This frame carries two flat screens and lifts out of a pool robot for emptying. Datum: centre of its underside; y along it, z up; mm.

- Screens, 263 × 194, lean on both sides: faces 55 apart at the floor, 21 at z 196. Each hooks in by five tongues, 16 × 2, at 54 pitch, x ±28.4. Clips 18 wide straddle the top at y ±70.
- An inlet pipe, 26.1 × 128.1 outside, rises 2.7 into the floor at y 52. A flap over it buttons into 3.6 holes at x −18.4, y 4, 52 and 100.
- Guide slots 3.3 wide, z 55 to 112, start at y ±132.5. They end at y −141.8 and +159.
- The shut lid, z 203 within y ±28, must hold it down. From y ±75 outward there is room to z 220.
- It must go in one way round only. Wet hands, chlorinated water, shade. 60,000 a year.

An open ring 3 mm thick is all that two screens need between them, tapering from floor to top so that they lean and rest on it. ABS is stiff and cheap, and here no sun reaches it.

A fin 3 mm thick on each end runs in the guides. One ends at y −141 and the other at +145.6. Turned round, the longer fin meets the slot that stops at 141.8, so the inlet always lands on its pipe.

The floor is 64.6 mm wide, which leaves a ledge outside each screen face for the tongue slots. Its port is chamfered underneath to find the pipe. A ridge between the clips rises to z 202.5, 0.5 mm under the lid, and holds the frame on its seat. Beyond the clips stand two finger loops, with openings 33 × 14 mm.

The mould parts in the middle plane, and one slide forms the floor's holes.

CAD program (CadQuery, mm):

```python
"""Filter frame. Its two fins run in the side frames' rails, and the shut lid keeps it down by the ridge on its top."""

import math
import cadquery as cq

DRAFT = 0.6
SLOPE = math.tan(math.radians(DRAFT))
WALL = 3
SKIN = 2.5
INTAKE_W, INTAKE_L, INTAKE_Y = 22, 124, 52
FILTER_Z = 26
FILTER_L, FILTER_H, FILTER_BOTTOM, FILTER_TOP = 264, 196, 55, 21
FILTER_LEAN = math.degrees(math.atan((FILTER_BOTTOM - FILTER_TOP) / 2 / FILTER_H))
LEDGE_X, PANEL_TONGUE_STEP, PANEL_TONGUE_COUNT, PANEL_TONGUE_W = 32.3, 54, 5, 16
FILTER_CLIPS = (-70, 70)
CLIP_W = 18
FIN_ENDS = (-141, 145.6)
FILTER_FIN_T = 3
FILTER_FIN_H = 140
SCREEN_T = 2
FLAP_STEM = 3.6
FLAP_STEMS = [(-18.4, INTAKE_Y + y) for y in (-48, 0, 48)]
WELL_Z = 231.5


def mirrored(half):
    """The whole outline from its half at u >= 0."""
    return half + [(-u, v, r) for u, v, r in half[::-1] if u]


def oblong(w, h, r=0, u=0, v=0):
    return [(u + a * w / 2, v + b * h / 2, r) for a, b in ((1, -1), (1, 1), (-1, 1), (-1, -1))]


def outline(corners, z=0, grow=0):
    """A closed wire at height z through the rounded corners of a convex outline, moved outward by grow."""
    points = [cq.Vector(u, v, z) for u, v, _ in corners]
    hand = math.copysign(1, sum(a.x * b.y - a.y * b.x for a, b in zip(points, points[1:] + points[:1])))
    bends = []
    for k, point in enumerate(points):
        come = (point - points[k - 1]).normalized()
        go = (points[(k + 1) % len(points)] - point).normalized()
        turn = come.getAngle(go)
        corner = point + (come + go).cross(cq.Vector(0, 0, hand)) * (grow / (1 + come.dot(go)))
        r = corners[k][2] and max(corners[k][2] + grow, 0.3)
        run = r * math.tan(turn / 2)
        middle = corner + (go - come).normalized() * (r / math.cos(turn / 2) - r)
        bends.append((corner - come * run, middle, corner + go * run))
    edges = []
    for (start, middle, end), following in zip(bends, bends[1:] + bends[:1]):
        if (end - start).Length > 1e-6:
            edges.append(cq.Edge.makeThreePointArc(start, middle, end))
        if (following[0] - end).Length > 1e-6:
            edges.append(cq.Edge.makeLine(end, following[0]))
    return cq.Wire.assembleEdges(edges)


def tiers(corners, *levels, at="XY"):
    """A solid through the outline at each (height, grow)."""
    solid = cq.Solid.makeLoft([outline(corners, z, grow) for z, grow in levels], True)
    return cq.Workplane(obj=solid.moved(cq.Plane.named(at).location))


def two_way(corners, depth, grow=0, slope=SLOPE):
    """The outline at the parting on YZ, narrowing toward both ends."""
    end = grow - depth * slope
    return tiers(corners, (-depth, end), (0, grow), (depth, end), at="YZ")


def filter_ports():
    """The chamfered intake, the holes for the flap's stems and the slots for the panels' tongues, in the filter's floor."""
    intake = tiers(oblong(INTAKE_W, INTAKE_L, 3, 0, INTAKE_Y), (0, 3.2), (0.8, 2.4), (WALL + 1, 2.36))
    slots = (
        cq.Workplane("XY")
        .rarray(FILTER_BOTTOM + 1.7, PANEL_TONGUE_STEP, 2, PANEL_TONGUE_COUNT)
        .rect(SCREEN_T + 0.7, PANEL_TONGUE_W + 1)
        .extrude(WALL + 1, taper=DRAFT)
    )
    stems = cq.Workplane("XY").pushPoints(FLAP_STEMS).circle(FLAP_STEM / 2).extrude(WALL + 1)
    return [intake, slots, stems]


half, t = LEDGE_X + 1, FILTER_FIN_T / 2
face = FILTER_BOTTOM / 2 - 2.5 * math.tan(math.radians(FILTER_LEAN))
profile = (
    cq.Workplane("XZ")
    .polyline([
        (LEDGE_X, 0), (LEDGE_X, 2.5), (face, 2.6), (FILTER_TOP / 2, FILTER_H),
        (-FILTER_TOP / 2, FILTER_H), (-face, 2.6), (-LEDGE_X, 2.5), (-LEDGE_X, 0),
    ])
    .close()
    .extrude(140, both=True)
)
frame = (
    two_way(oblong(FILTER_L, FILTER_H + 2, 3, 0, FILTER_H / 2 - 1), half)
    .intersect(profile)
    .cut(two_way(oblong(FILTER_L, FILTER_H, 3, 0, FILTER_H / 2), half, -WALL, -SLOPE))
)
for end in FIN_ENDS:
    root = math.copysign(FILTER_L / 2 - 1, end)
    frame = frame.union(two_way([(root, 0, 0), (end, 0, 0), (end, FILTER_FIN_H, 3), (root, FILTER_FIN_H + 12, 0)], t))

# ridge and two finger loops, with the clips' places between them
gap = FILTER_CLIPS[1] - CLIP_W / 2 - 0.2, FILTER_CLIPS[1] + CLIP_W / 2 + 0.2
ridge = WELL_Z - SKIN - 0.5 - FILTER_Z
frame = frame.union(two_way(mirrored([(gap[0], FILTER_H - 1, 0), (gap[0], ridge, 2)]), t))
finger_hole = cq.Workplane("XY").box(4, 33, 14).edges("|X").fillet(5).translate((0, 0, 8.5))
loop = two_way(mirrored([(21, -1, 0), (21, 20, 8)]), t).cut(finger_hole)
for side in (-1, 1):
    frame = frame.union(loop.translate((0, side * (gap[1] + 21), FILTER_H)))

for port in filter_ports():
    frame = frame.cut(port)

result = frame
```
